An air-cooled engine sits behind a firewall in an aircraft that cruises at 15 to 22 m/s. On each flat side of the body an inlet must take in air without standing proud, and lead it to a hole in the firewall, 26 mm wide and 52 mm high. Measured from the side wall's inner face, the hole's middle lies 22.5 mm in. On its way the inlet passes a frame 188 mm ahead of the firewall, through a notch 19 mm deep and 44 mm high, whose middle is 2 mm above the hole's. The opening in the side wall is cut to suit. A little of the air must also flush petrol vapour from the bay around the duct, out through the drain holes in the bay's belly. Twelve a year.

This is a flush inlet: a ramp sinks into the body at about 10° while the mouth widens from 12 to 56 mm over 200 mm. Its narrow front end is what passes the frame's notch.

Behind the ramp the duct runs straight for 74 mm to the firewall; the last 70 mm, behind the lip, are closed. Inside it is 34.5 mm deep and 56 mm high, so it covers the hole there.

The curved mouth, ramp and closed duct make one hollow piece, which powder printing in PA12 gives without tools or supports at twelve a year. Walls are 1.5 mm. A flange of the same thickness reaches 6 mm beyond the mouth and is the bonding face against the side wall. An 8 mm hole in the duct's inner wall bleeds air into the bay.

CAD program (build123d, mm):

```python
"""Air inlet.

x runs forward from the foot of the ramp, 74 mm ahead of the firewall. z = 0 is the flange's face on the side wall,
with the duct on the -z side, and y = 0 is level with the middle of the frame's notch, 2 mm above the hole's.
"""

from build123d import *

TAIL_SEAM = -1548
INLET_X = -1465
INLET_DEPTH = 36
INLET_WALL = 1.5
INLET = [(0, 28), (50, 24), (100, 15.5), (150, 9), (200, 6)]  # ahead of the ramp's foot, half height
HEAVY_PLY = 9


def inlet_outline(more=0.0, tail=0.0):
    """The mouth of a flush inlet, with its lip at x = -4; a tail carries the outline further aft."""
    with BuildSketch() as mouth:
        with BuildLine():
            edge = Spline(*((x + more * x / INLET[-1][0], z + more) for x, z in INLET), tangents=[(1, 0), (1, -0.04)])
            Polyline(edge @ 1, ((edge @ 1).X, 0), (-tail - 4, 0), (-tail - 4, (edge @ 0).Y), edge @ 0)
        make_face()
        mirror(about=Plane.XZ)
    return mouth.sketch


INLET_TAIL = INLET_X - TAIL_SEAM - HEAVY_PLY

# Its duct ends on the firewall, whose holes lead the air to the cylinder
tip, floor = INLET[-1][0], INLET_DEPTH + INLET_WALL
with BuildSketch(Plane.XZ) as body:
    Polygon((tip + 10, 0), (-INLET_TAIL, 0), (-INLET_TAIL, -floor), (0, -floor), (tip + 10, -0.5), align=None)
with BuildSketch(Plane.XZ) as way:
    Polygon((tip + 1, 1), (-4, 1), (-4, -INLET_WALL), (-INLET_TAIL - 1, -INLET_WALL), (-INLET_TAIL - 1, -INLET_DEPTH), (0, -INLET_DEPTH), (tip + 1, -0.3), align=None)
passage = extrude(inlet_outline(0, INLET_TAIL), amount=floor, both=True) & extrude(way.sketch, amount=40, both=True)
with BuildPart() as duct:
    extrude(inlet_outline(INLET_WALL, INLET_TAIL - 4), amount=floor + 1, dir=(0, 0, -1))
    extrude(body.sketch, amount=40, both=True, mode=Mode.INTERSECT)
    extrude(inlet_outline(6, INLET_TAIL - 4), amount=INLET_WALL, dir=(0, 0, -1))
    add(passage, mode=Mode.SUBTRACT)
    with Locations((-INLET_TAIL / 2, 0, -INLET_DEPTH)):
        Hole(4, 3)  # bleeds air through the fuel bay and out at its drains

result = duct.part
```
